An oven door consists of a plastic skin and a steel plate, 25 mm apart, and needs insulation between them; the oven is at 60 °C, the room at 20. Datum is the lower left corner of the oven's mouth, which is 209 mm wide and 350 high. The skin is flat to the right of a crease 2 mm from the datum, and slopes inward to the left of it. Its walls stand 247 mm to the right and 374 up. Below −10 mm much of the steel plate is cut away. Above that, four 16 mm pillars join skin and plate, at 17 and 197 mm across, 76 and 336 up. Hinge nuts, 6.3 mm across, stand on the plate 228 mm across, at heights 43, 59, 323 and 339. The pillars carry all loads. 300 doors are built a year.

With no load to carry, the filling can be soft foam, cut from 25 mm sheet and glued to the skin.

It starts at the crease, because to the left of it the space tapers and a flat sheet would not fit. It ends 10 mm below the mouth, where the plate's backing stops. To the right and above it runs past the mouth to 241 and 368 mm, 6 mm short of the skin's walls. So a panel of 239 × 378 mm covers all of the mouth but a 2 mm strip and the pillars' holes.

Holes of 18 mm pass the pillars with 1 mm round them. Two notches in the right edge, 19 mm deep and 36 high, each clear a pair of hinge nuts. Corners are rounded to 5 mm.

Its 0.09 m² lose about 0.09 × 0.035 / 0.025 × 40 = 5 W.

The model, in build123d:

```python
"""Door insulation. x runs from the cabinet's left side, y backward from the face of the door's skin, z up from the floor: the mouth's lower left corner is at x = 439, z = 484."""

from build123d import *

X, Y, Z = Vector(1, 0, 0), Vector(0, 1, 0), Vector(0, 0, 1)
CUT = Mode.SUBTRACT


def grid(us, vs):
    return [(u, v) for u in us for v in vs]


W = 1000
T = 2
OVEN_WALL_Y = 367
DOOR_D = 38
WALL = 3
HINGE_ZS = (447, 787)
STACKER_AXIS = (W - 1, DOOR_D + 2)
OVEN_AXIS = (691, 193)
KNUCKLE = 30
OVEN_AT = (547, OVEN_WALL_Y, 462)
OVEN_DOOR_XS, OVEN_DOOR_ZS, OVEN_DOOR_D = (377, 690), (425, 862), 30
FACET_X = 441
DOOR_BOSS_D = 16
DOOR_BOSSES = grid((395, 620), [443]) + grid((456, 636), (560, 820))
DOOR_NOTCH_Z = OVEN_AT[2] + 12
BUTT_HINGES = [Pos(*STACKER_AXIS, z) for z in HINGE_ZS] + [Pos(*OVEN_AXIS, z) for z in (520, 800)]


def pull(axis, sketch, span, mode=Mode.ADD):
    """Extrudes a sketch along an axis; it is drawn in the two other axes, in their order."""
    plane = {"x": Plane.YZ.offset(span[0]), "y": Plane.XZ.offset(-span[0]), "z": Plane.XY.offset(span[0])}[axis]
    extrude(plane * sketch, amount=span[1] - span[0], dir={"x": X, "y": Y, "z": Z}[axis], mode=mode)


def pads(axis, size, points, span, mode=Mode.ADD, r=0):
    """Rectangles of one size, with corner radius r, about the points."""
    with BuildSketch() as sketch:
        with Locations(*points):
            if r * 2 == min(size):
                SlotOverall(max(size), min(size), rotation=90 * (size[1] > size[0]))
            elif r:
                RectangleRounded(*size, r)
            else:
                Rectangle(*size)
    pull(axis, sketch.sketch, span, mode)


def block(xs, ys, zs, mode=Mode.ADD, r=0, axis="z"):
    spans = dict(x=xs, y=ys, z=zs)
    span = spans.pop(axis)
    pads(axis, [abs(b - a) for a, b in spans.values()], [tuple((a + b) / 2 for a, b in spans.values())], span, mode, r)


def rounds(axis, d, points, span, mode=Mode.ADD):
    with BuildSketch() as sketch:
        with Locations(*points):
            Circle(d / 2)
    pull(axis, sketch.sketch, span, mode)


def bores(axis, d, points, span):
    rounds(axis, d, points, span, CUT)


def door_inside(by):
    return [(a + by, b - by) for a, b in (OVEN_DOOR_XS, OVEN_DOOR_ZS)]


xs, zs = door_inside(10)
with BuildPart() as p:
    block((FACET_X, xs[1]), (WALL, OVEN_DOOR_D - T), (DOOR_NOTCH_Z, zs[1]), r=5, axis="y")
    bores("y", DOOR_BOSS_D + 2, DOOR_BOSSES, (WALL, OVEN_DOOR_D - T))
    pads("y", (60, KNUCKLE + 6), [(OVEN_AXIS[0], h.position.Z + KNUCKLE / 2) for h in BUTT_HINGES[2:]], (0, OVEN_DOOR_D), CUT, r=4)

result = p.part
```
